- Carries the identity print of a plug-in optical module.
- Sits in a recess of the nickel-plated zinc shell: 31.8 x 17.1 mm at the rim, corner radius 1.85 mm, 0.2 mm deep, with sides that slope inwards by 20 degrees.
- The surrounding face slides along a sheet-metal cage each time the module is plugged in, so nothing may stand above it or lift at an edge.
- Case temperature 0 to 70 °C.
- Goes on last, after the module has been tested and programmed.
- 100,000 a year.

White polyester film takes the print and stands 70 °C. At 0.1 mm thick it lies 0.1 mm below the shell's face, and the adhesive must stay within that, so the cage's flat walls pass over without touching it. The sprung earthing fingers at the cage's mouth can dip into the recess and rub the label at each plugging, so the print must stand wiping: thermal transfer with a resin ribbon, not wax.

The outline is 31.1 x 16.4 mm. That leaves 0.35 mm all round at the rim and, because the sides slope, about 0.28 mm at the floor. The label can therefore be placed slightly off centre without climbing the slope. Its 1.5 mm corners follow the recess and are less likely to peel than sharp ones. It is cut with a steel-rule die, which handles such a plain outline cheaply.

CAD program (CadQuery, mm):

```python
"""Label."""

import cadquery as cq

LABEL_X = 22.6
LABEL_END = 53.7
LABEL_HALF = 8.2
LABEL_R = 1.5
LABEL_T = 0.1

result = (
    cq.Workplane("XY")
    .center((LABEL_X + LABEL_END) / 2, 0)
    .rect(LABEL_END - LABEL_X, 2 * LABEL_HALF)
    .extrude(LABEL_T)
    .edges("|Z")
    .fillet(LABEL_R)
)
```
